A 100:1 gearbox needs its first reduction carried past a dividing plate, on a fixed 0.6 mm pin that stands 2.95 mm right of and 2.07 mm below the motor's axis, inside an outline 12 wide and 10 high about that axis. Forward from the motor's face, the rear plate ends at 0.8 mm, a 12-tooth pinion (shift +0.5, 2.22 over tips) drives it between 1.0 and 2.3, the dividing plate from 3.1 to 3.9 leaves 1.5 mm free round the pin, a 37-tooth wheel (shift −0.4, 5.8 over tips) is driven between 4.2 and 4.8, and a spacer begins at 5.2. Both mates turn on the motor's axis with module 0.15 and 20°, the ratios are 35:12 and 37:11, and it carries 4.9 mN m at up to 5,150 rpm; 200,000 a year, with no fine gear cutters in the shop.

Wheel and pinion must turn together on a pin of 0.6 mm, and joining two such small gears would cost a fit and an operation. Metal injection moulding makes them as one piece, in steel that is then case-hardened.

The wheel has 35 teeth, 5.6 mm over the tips and 0.7 wide. It reaches 4.87 mm below the axis, just inside the outline. The pinion has 11 teeth and is 3.3 mm long, because it has to pass the dividing plate; at 2.04 mm across it clears that by about half a millimetre. A shift of +0.4 avoids undercut. Its tooth load is 4.9/0.825 = 6 N.

The bore runs with 0.03 mm clearance. A narrow shoulder, 0.25 mm high, rubs on the rear plate instead of the wheel's face. The gate's scar is sunk in a well in the wheel's back.

CAD program (build123d, mm):

```python
"""First gear. z runs forward along the pin's axis; z = 0 is the back of the wheel, 1.1 mm in front of the motor's face."""

from math import acos, cos, degrees, pi, radians, sin, tan
from build123d import *

FINE_PRESS = 0.02
RUN = 0.03
EDGE = 0.1
MODULE = 0.15
PRESSURE_ANGLE = 20
BACKLASH = 0.015
PIN_D = 0.6
JOURNAL_D = 1.2
KNURL_D = 2
ROTOR_SHAFT_D = 1
GEARS = {  # bore, then each ring of teeth: count, profile shift, tip diameter, diameter at which the root's round begins, from, to
    "Motor pinion": (ROTOR_SHAFT_D - FINE_PRESS, (12, 0.5, 2.22, 1.66, 1, 2.3)),
    "First gear": (PIN_D + RUN, (35, -0.05, 5.6, 5.04, 1.1, 1.8), (11, 0.4, 2.04, 1.47, 1.8, 5.1)),
    "Second gear": (JOURNAL_D + RUN, (37, -0.4, 5.8, 5.25, 4.2, 4.8), (13, 0.4, 2.35, 1.8, 4.8, 6)),
    "Third gear": (PIN_D + RUN, (35, -0.4, 5.48, 4.94, 5.1, 5.9), (10, 0.45, 1.9, 1.37, 5.9, 8.15)),
    "Output gear": (KNURL_D, (38, -0.45, 5.92, 5.39, 6.1, 7.9)),
}
SHOULDER_W, SHOULDER_H = 0.55, 0.25  # keeps the first two gears' faces off the plates
WELL_D, WELL_DEPTH, WELL_AT = 0.8, 0.15, 1.75  # a well in each wheel's back sinks the gate's scar
FOOT = (Align.CENTER, Align.CENTER, Align.MIN)
HEAD = (Align.CENTER, Align.CENTER, Align.MAX)


def polar(r, angle):
    return r * cos(radians(angle)), r * sin(radians(angle))


def gear_outline(teeth, shift, tip_d, foot_d):
    """Involute teeth with round roots, one of them on +x."""
    alpha = radians(PRESSURE_ANGLE)
    pitch_r, tip, foot = MODULE * teeth / 2, tip_d / 2, foot_d / 2
    base, thick = pitch_r * cos(alpha), MODULE * (pi / 2 + 2 * shift * tan(alpha)) - BACKLASH / 2

    def half_angle(r):
        roll = acos(min(base / r, 1))
        return degrees(thick / (2 * pitch_r) + tan(alpha) - alpha - tan(roll) + roll)

    with BuildSketch() as outline:
        with BuildLine():
            for k in range(teeth):
                middle = 360 * k / teeth
                up, down = ([polar(r, middle + side * half_angle(r)) for r in (foot, (foot + tip) / 2, tip)] for side in (-1, 1))
                ThreePointArc(up)
                ThreePointArc(up[-1], polar(tip, middle), down[-1])
                flank = ThreePointArc(down[::-1])
                TangentArc(down[0], polar(foot, middle + 360 / teeth - half_angle(foot)), tangent=flank % 1)
        make_face()
    return outline.sketch


def gear_at(name):
    return GEARS[name][1][-2]


name = "First gear"
shoulder = True
well = True

bore, *rings = GEARS[name]
outlines = [gear_outline(*teeth) for *teeth, _, _ in rings]
with BuildPart() as gear:
    for outline, (*_, start, end) in zip(outlines, rings):
        extrude(outline.moved(Pos(0, 0, start - gear_at(name))), end - start, dir=(0, 0, 1))
    if shoulder:
        Cylinder(bore / 2 + SHOULDER_W, SHOULDER_H, align=HEAD)
    Hole(bore / 2)
    ends = gear.faces().filter_by(Plane.XY).sort_by(Axis.Z)
    chamfer([end.inner_wires()[0].edge() for end in (ends[0], ends[-1])], EDGE)
    if well:
        with Locations((WELL_AT, 0, 0)):
            Cylinder(WELL_D / 2, WELL_DEPTH, align=FOOT, mode=Mode.SUBTRACT)

result = gear.part
```
